- Two of these wires hold up a sink bottom grid. Each runs from front to rear and reaches down into two soft feet.
- Datum: mid-length, and the sink floor. The ends are welded on top of 5 mm rails with centre lines at y = ±177 mm and outer edges at ±179.5 mm.
- The straight run's underside is 23.5 mm above the floor. In each foot, the steel must stop 4.5 mm above it.
- Upper wires are welded across the top. Those next to the feet are at y = -130.5, -101, 105.5 and 140 mm; the run must be straight there.
- The feet are pushed on from below by hand and mustn't turn.
- Load: up to 100 N down a single foot, and a bending moment of 900 N·mm in the run.
- Hot water, fat, detergents. 100,000 a year.

The wire itself can form the legs, which saves separate posts and their welds. Each leg is a narrow V with a round tip, 19 mm deep: 23.5 mm less the 4.5 mm left for the foot.

The legs stand at y = ±119 mm. Seen from the middle, the crossings leave 105.5 to 130.5 mm free on both halves, and the bends take up 108.5 to 129.5 mm. The wire is therefore symmetrical and can't be laid in the wrong way round.

The flanks lean 8° from the upright, so the V guides a foot on. Its flat loop keeps the foot from turning.

I use 3 mm cold-drawn 304 stainless, bent in one plane on a CNC wire bender. The moment gives 340 MPa, against a yield of 600 MPa. All bends have a centre-line radius of 4.5 mm, which is one wire diameter on the inside. The ends stop 0.5 mm inside the rails' edges, with 0.5 mm chamfers.

The model, in CadQuery:

```python
"""Leg wire. The origin is at mid-length, on the straight run's centre line, 25 mm above the sink floor."""

from math import cos, radians, sin, tan
import cadquery as cq

WIRE_D = 3  # mesh
BEND_R = 4.5  # every bend of the mesh
OVERHANG = 2  # of a wire's end past the middle of its rail: over the whole weld, inside the rail's edge
END_CHAMFER = 0.5  # against snags; the maker trims and smooths the ends after welding
WIDTH = 354
LEG_Y = 119  # the shoulders lie between two crossings
LEG_DEPTH = 19
LEG_FLARE = 8  # of each flank from the upright
RAIL_Y = WIDTH / 2
END_Y = RAIL_Y + OVERHANG


def leg(path, y):
    """Shoulder, apex and shoulder of a V whose rounded tip lies LEG_DEPTH down."""
    flare = radians(LEG_FLARE)
    apex = LEG_DEPTH - BEND_R + BEND_R / sin(flare)
    half = apex * tan(flare)
    bend = half + BEND_R * tan(radians(90 - LEG_FLARE) / 2)  # from the leg's middle to the start of a shoulder's bend
    dy, dz = BEND_R * cos(flare), BEND_R * sin(flare)
    tip_z = BEND_R - LEG_DEPTH
    return (
        path.lineTo(y - bend, 0)
        .tangentArcPoint((y - bend + dy, dz - BEND_R), relative=False)
        .lineTo(y - dy, tip_z - dz)
        .threePointArc((y, -LEG_DEPTH), (y + dy, tip_z - dz))
        .lineTo(y + bend - dy, dz - BEND_R)
        .tangentArcPoint((y + bend, 0), relative=False)
    )


def leg_wire_path():
    path = cq.Workplane("YZ").moveTo(-END_Y, 0)
    path = leg(path, -LEG_Y)
    path = leg(path, LEG_Y)
    return path.lineTo(END_Y, 0).wire()


d = WIRE_D

result = (
    cq.Workplane("XZ", origin=(0, -END_Y, 0))
    .circle(d / 2)
    .sweep(leg_wire_path())
    .faces("%PLANE")
    .edges()
    .chamfer(END_CHAMFER)
)
```
